Make the piece that keeps the two walls of a track beam at their distance between two rollers.
- Walls: 8 mm thick, 234 mm apart inside.
- Rollers: 200 mm in diameter, their axes 129 mm before and behind this piece's middle plane, 162 mm above the floor.
- Overhead: a recoil spring along the beam, 160 mm in diameter, its axis 329 mm above the floor.
- Side thrust from the rollers in a turn: up to 16 kN across the beam, in or out.
- Mud and stones come up from the belt and must fall out again.
- 480 a year.

The free space is a gap of 58 mm between the rollers, closed above by the spring at z 249. A thin upright plate across the beam uses it best and leaves mud a way down on both sides. I cut it from 6 mm S355 on the laser.

It reaches from z 182 to 238, which leaves 11 mm under the spring and about 28 mm to each roller. Pulled, it bears 16,000 / (56 × 6) = 48 MPa. Pushed, it could buckle; with ends free to turn, that takes π² × 210,000 × 1,008 / 234² = 38 kN, more than twice the load, and its welded ends help.

One end butts against its wall. The other has a 30 mm tab that passes through the wall and ends flush outside, so the plate holds its height and place while it is welded.

The model, in build123d:

```python
"""Tie plate, drawn flat: x runs across the beam from its middle, y up from the floor, and z along the beam."""

from build123d import *

BEAM_HALF = 125
WALL = 8
INSIDE_HALF = BEAM_HALF - WALL
TIE_T = 6
TIE_Z = (182, 238)
TIE_TAB = (195, 225)


def outline(corners, plane=Plane.XY):
    """A face through corners (u, v) or (u, v, radius)."""
    with BuildSketch(plane) as face:
        with BuildLine():
            Polyline(*[c[:2] for c in corners], close=True)
        make_face()
        for u, v, radius in (c for c in corners if len(c) > 2):
            fillet(face.vertices().sort_by_distance((u, v, 0))[0], radius)
    return face.sketch


def web(bottom, top, tab, proud=0):
    """A plate across the beam, with a tab through the inner wall."""
    tip = BEAM_HALF + proud
    return outline([(-INSIDE_HALF, bottom), (INSIDE_HALF, bottom), (INSIDE_HALF, tab[0]), (tip, tab[0], 2), (tip, tab[1], 2), (INSIDE_HALF, tab[1]), (INSIDE_HALF, top), (-INSIDE_HALF, top)])


face = web(*TIE_Z, TIE_TAB)
thickness = TIE_T
holes = ()

with BuildPart() as part:
    extrude(face, thickness / 2, both=True)
    for u, v, d in holes:
        with Locations((u, v)):
            Hole(d / 2)

result = part.part
```
